The outer rotor of our two-pole, 50 Hz fan motor needs its iron core. It closes the magnetic path round the stator and carries an aluminium cage, which is cast through it.

The stator inside it is 67 mm across and 34 mm long, with 12 slots that open outward through 2.4 mm mouths. The air gap should be 0.4 mm. A steel cup with an 89.0 mm bore surrounds the core, which slides in from the open end and has to pass on 0.22 N·m.

The cage's bars need about 320 mm² of section in total. They must meet end rings that start at 68.6 mm in diameter and reach 84.8 mm or more, and no alloy may run into the air gap during casting. Speed is 2,550 rpm. The fan runs day and night in a cabinet, so torque should be even. Quantity: 20,000 a year.

Each stator slot mouth disturbs the field as the rotor passes, and in solid iron that would drive eddy currents. I stamp 0.5 mm laminations of M400-50A and interlock them to 34 mm, the stator's length.

The bore is 67.8 mm for the 0.4 mm air gap. The rim is 89.1 mm, a press fit of 0.1 mm in the cup, and one end tapers by 0.3 mm in radius over 1 mm to lead it in. Both surfaces are ground to size.

Seventeen slots of 7 x 3 mm, with the long side along the circumference, give the bars 17 x 19 = 323 mm². They are closed: 0.8 mm of steel toward the bore keeps the molten alloy out of the air gap. Lying flat, they leave 6.8 mm of iron behind them for the flux between the poles.

Seventeen has no common factor with the stator's 12, so bars and mouths never all line up. The slots are also skewed by 20° over the length, nearly one bar pitch, so each bar passes a mouth gradually and the torque stays even.

The part in build123d (millimetres):

```python
"""Rotor stack."""

from functools import cache
from build123d import *

MOTOR_R = 46
STACK_L = 34
STATOR_R = 33.5
AIR_GAP = 0.4
BARS, BAR_R, BAR, SKEW = 17, 36.2, (7, 3), 20  # sized for the die-casting alloy: 15% slip at 60 W on the shaft
CUP_T = 1.5
ROTOR_PRESS = 0.1
ROTOR_R = MOTOR_R - CUP_T + ROTOR_PRESS / 2
ROTOR_BORE = STATOR_R + AIR_GAP
ROTOR_RIM = ((ROTOR_R - 0.3, 0), (ROTOR_R, 1), (ROTOR_R, STACK_L))  # with its lead-in


def outline(points, mode=Mode.ADD):
    """A polygon that faces the way of its sketch."""
    points = list(points)
    area = sum(a[0] * b[1] - a[1] * b[0] for a, b in zip(points, points[1:] + points[:1]))
    return Polygon(*(points if area > 0 else points[::-1]), align=None, mode=mode)


def round_part(points):
    """A solid turned about z from (radius, z) points."""
    with BuildPart() as part:
        with BuildSketch(Plane.XZ):
            outline(points)
        revolve(axis=Axis.Z)
    return part.part


@cache
def rotor_bars():
    with BuildSketch() as slot:
        with Locations((BAR_R, 0)):
            SlotOverall(*BAR, rotation=90)
    skewed = Solid.extrude_linear_with_rotation(slot.face(), (0, 0, 0), (0, 0, STACK_L), SKEW)
    return [Rot(0, 0, 360 / BARS * k) * skewed for k in range(BARS)]


@cache
def make_rotor_stack(rim_stock=0, bore_stock=0):
    """With stock: before its rim and its bore are ground."""
    rim = [(ROTOR_R + rim_stock, 0), (ROTOR_R + rim_stock, STACK_L)] if rim_stock else ROTOR_RIM
    with BuildPart() as stack:
        add(round_part([(ROTOR_BORE - bore_stock, 0), *rim, (ROTOR_BORE - bore_stock, STACK_L)]))
        add(rotor_bars(), mode=Mode.SUBTRACT)
    return stack.part


result = make_rotor_stack()
```
